- Closes a toy sweeper's fan, holds its filter and keeps fingers out. 200,000 a year.
- Datum: the fan's axis at the top of the fan tower. x is forward, z up.
- Tower: flat top reaching x = 26.5 and y = ±31, its front corners rounded to 26 mm, with a 39.5 mm opening. Behind, it ends at the dust chamber's wall, which curves at a radius of 72.4 mm about x = 50, y = 0. Pilot holes of 1.85 mm at y = ±27.5.
- Impeller below: 40 mm across, blade tops at z = -2.1, inlet 24 mm. Its 4 mm hub reaches z = 0.1.
- Filter: felt, 39.6 × 1 mm. It should breathe over its whole face.
- Filter ring: 39.8 mm outside, 36 mm inside, 1.6 mm high. Two ears 4 mm wide span 47 mm across y. Two barbs along x reach 20.5 mm from the axis at half height. It must snap in and come out by hand.
- Lid above: underside at z = 6.1 or higher within 22 mm ahead of the axis. A hand may press it with 110 N.

One ABS moulding does five jobs.

- **Shroud:** a 39.2 mm dish drops 1.5 mm into the opening. It centres the cover and leaves 0.6 mm over the blades. A 1.2 mm flange takes two screws.
- **Breathing:** the filter sits 2 mm above the dish's floor, so air from its whole open face reaches the 24 mm inlet.
- **Guard:** eight spokes, 3.2 mm deep, carry the felt. With a 16 mm ring they leave gaps in the inlet at most 3.5 mm wide radially. A cup in the middle clears the hub by 0.6 mm.
- **Filter ring:** a low collar lets air over it. Two taller lugs have eyes for the barbs, made by side pins in the mould, and two slots let the ears out to the fingers.
- **Lid stops:** four posts, 2.4 mm across, end at z = 6. Even one alone carries 110 N at 110/4.5 = 24 MPa. They keep the lid off the filter.

The model, in CadQuery:

```python
"""Fan cover. Origin on the fan's axis, at the underside of its flange."""

from math import cos, radians, sin, tan
import cadquery as cq

WALL, THIN, RIB = 1.5, 1.2, 1.0
DRAFT, LONG_DRAFT = 1.0, 0.6
CLEAR_D = 2.7
LEAD_IN = 0.3
PAN_R = 72.5
TOWER_X, TOWER_Y, TOWER_CORNER_R, TOWER_Z = -23.5, 31, 26, 42
FAN_X = -50
EYE_D = 24
FAN_OPENING_D, FAN_COVER_SCREW_Y = 39.5, 27.5
PLENUM_H, SPOKES, GUARD_RING_D, GUARD_CUP_D = 2, 8, 16, 5.8
FILTER_D, FILTER_T, RING_H, RING_W = 40, 1, 1.6, 2  # open polyester fleece, 1.2 m/s at 200 Pa
FILTER_SEAT = THIN - WALL + PLENUM_H  # over the flange's underside
RING_SQUEEZE = 0.3
BARB = 0.5
BARB_W = 3
LID_STOP_D, LID_STOP_R, LID_STOP_Z, LID_STOP_ANGLES = 2.4, 21.8, 48, (25, 65)
GRIP_W, GRIP_SPAN = 4, 47  # the ring's two finger ears
SIDES = (1, -1)


def turned(*points):
    """A closed profile of (radius, z) revolved about z."""
    return cq.Workplane("XZ").polyline(points).close().revolve(360, (0, 0, 0), (0, 1, 0))


def tower_outline(grow=0):
    """The tower's rounded outline, as thick as the flange."""
    length = 2 * TOWER_Y + TOWER_CORNER_R
    return (
        cq.Workplane("XY")
        .center(TOWER_X - length / 2, 0)
        .rect(length + 2 * grow, 2 * (TOWER_Y + grow))
        .extrude(THIN)
        .edges("|Z")
        .fillet(TOWER_CORNER_R + grow)
    )


def ring_eyes(length):
    """A bar across the filter's collar at the height of the ring's barbs."""
    return (
        cq.Workplane("XY", origin=(0, 0, FILTER_SEAT + FILTER_T - RING_SQUEEZE))
        .rect(length, BARB_W + 0.6)
        .extrude(RING_H / 2 + BARB)
    )


def guard_cup():
    """The hollow in the guard's middle, in which the impeller's hub turns."""
    r, top = GUARD_CUP_D / 2, FILTER_SEAT - RIB
    return turned((0, -WALL), (r, -WALL), (r - 0.05, top), (0, top))


r, dish_r, plenum_r = FILTER_D / 2, FAN_OPENING_D / 2 - 0.15, FILTER_D / 2 - RING_W
ring_z = FILTER_SEAT + FILTER_T - RING_SQUEEZE
collar_z, lug_z = ring_z + RING_H / 2 + 0.2, ring_z + RING_H + 0.8

cover = (
    tower_outline(-0.3)
    .translate((-FAN_X, 0, 0))
    .intersect(cq.Workplane("XY").center(-FAN_X, 0).circle(PAN_R - 0.4).extrude(THIN))
    .edges("|Z")
    .edges("<X")
    .fillet(2)
    .cut(cq.Workplane("XY").circle(dish_r - 0.5).extrude(THIN))
)

# A dish pilots in the tower and shrouds the blades; its hollow lets the whole filter breathe
cover = cover.union(
    turned(
        (EYE_D / 2, -WALL),
        (dish_r - LEAD_IN, -WALL),
        (dish_r, LEAD_IN - WALL),
        (dish_r, THIN),
        (r + 0.5, THIN),
        (r + 0.5, FILTER_SEAT),
        (plenum_r, FILTER_SEAT),
        (plenum_r - 0.1, THIN - WALL),
        (EYE_D / 2 + 0.6, THIN - WALL),
        (EYE_D / 2, THIN - WALL - 0.6),
    )
)

# Deep spokes, a ring and a cup carry the filter and guard the impeller
guard_h = FILTER_SEAT + WALL
lean = guard_h * tan(radians(LONG_DRAFT))
ring_in, ring_out = GUARD_RING_D / 2 - RIB / 2, GUARD_RING_D / 2 + RIB / 2
cup_r = GUARD_CUP_D / 2 + WALL
guard = turned(
    (ring_in, -WALL), (ring_out, -WALL), (ring_out - lean, FILTER_SEAT), (ring_in + lean, FILTER_SEAT)
).union(turned((0, -WALL), (cup_r, -WALL), (cup_r - lean, FILTER_SEAT), (0, FILTER_SEAT)))
for k in range(SPOKES // 2):
    guard = guard.union(
        cq.Workplane("XY", origin=(0, 0, -WALL))
        .transformed(rotate=(0, 0, (k + 0.5) * 360 / SPOKES))
        .rect(2 * plenum_r + 1, THIN)
        .extrude(guard_h, taper=LONG_DRAFT)
    )
cover = cover.union(guard).cut(guard_cup())

# The filter's collar, low to let the air over, with slots for the ring's ears and two lugs with eyes for its barbs
collar = turned(
    (r, THIN), (r + THIN, THIN), (r + THIN - 0.07, lug_z), (r + LEAD_IN, lug_z), (r, lug_z - LEAD_IN)
)
lug_y = BARB_W + 1
lug_root_y = lug_y + (lug_z - collar_z) * tan(radians(10))
for s in SIDES:
    collar = collar.cut(
        cq.Workplane("YZ")
        .polyline([(s * lug_y, lug_z), (s * lug_root_y, collar_z), (s * (lug_y + r), collar_z), (s * (lug_y + r), lug_z)])
        .close()
        .extrude(FILTER_D, both=True)
    )
slot_z = FILTER_SEAT + FILTER_T / 2
slot_x = GRIP_W / 2 + 0.2
slot_root_x = slot_x - (lug_z - slot_z) * tan(radians(DRAFT))
collar = collar.cut(
    cq.Workplane("XZ")
    .polyline([(-slot_x, lug_z), (-slot_root_x, slot_z), (slot_root_x, slot_z), (slot_x, lug_z)])
    .close()
    .extrude(GRIP_SPAN / 2, both=True)
).cut(ring_eyes(FILTER_D + 4 * THIN))
cover = cover.union(collar)

# Four stops take the lid when a hand leans on it, and keep the filter's air gap open
stop_z = LID_STOP_Z - TOWER_Z
stop_root_r = LID_STOP_D / 2 + (stop_z - THIN) * tan(radians(DRAFT))
stop = turned((0, THIN), (stop_root_r, THIN), (LID_STOP_D / 2, stop_z), (0, stop_z))
angles = [radians(s * a) for a in LID_STOP_ANGLES for s in SIDES]
for a in angles:
    cover = cover.union(stop.translate((LID_STOP_R * cos(a), LID_STOP_R * sin(a), 0)))

cover = cover.cut(
    cq.Workplane("XY")
    .pushPoints([(0, s * FAN_COVER_SCREW_Y) for s in SIDES])
    .circle(CLEAR_D / 2)
    .extrude(THIN)
)

result = cover
```
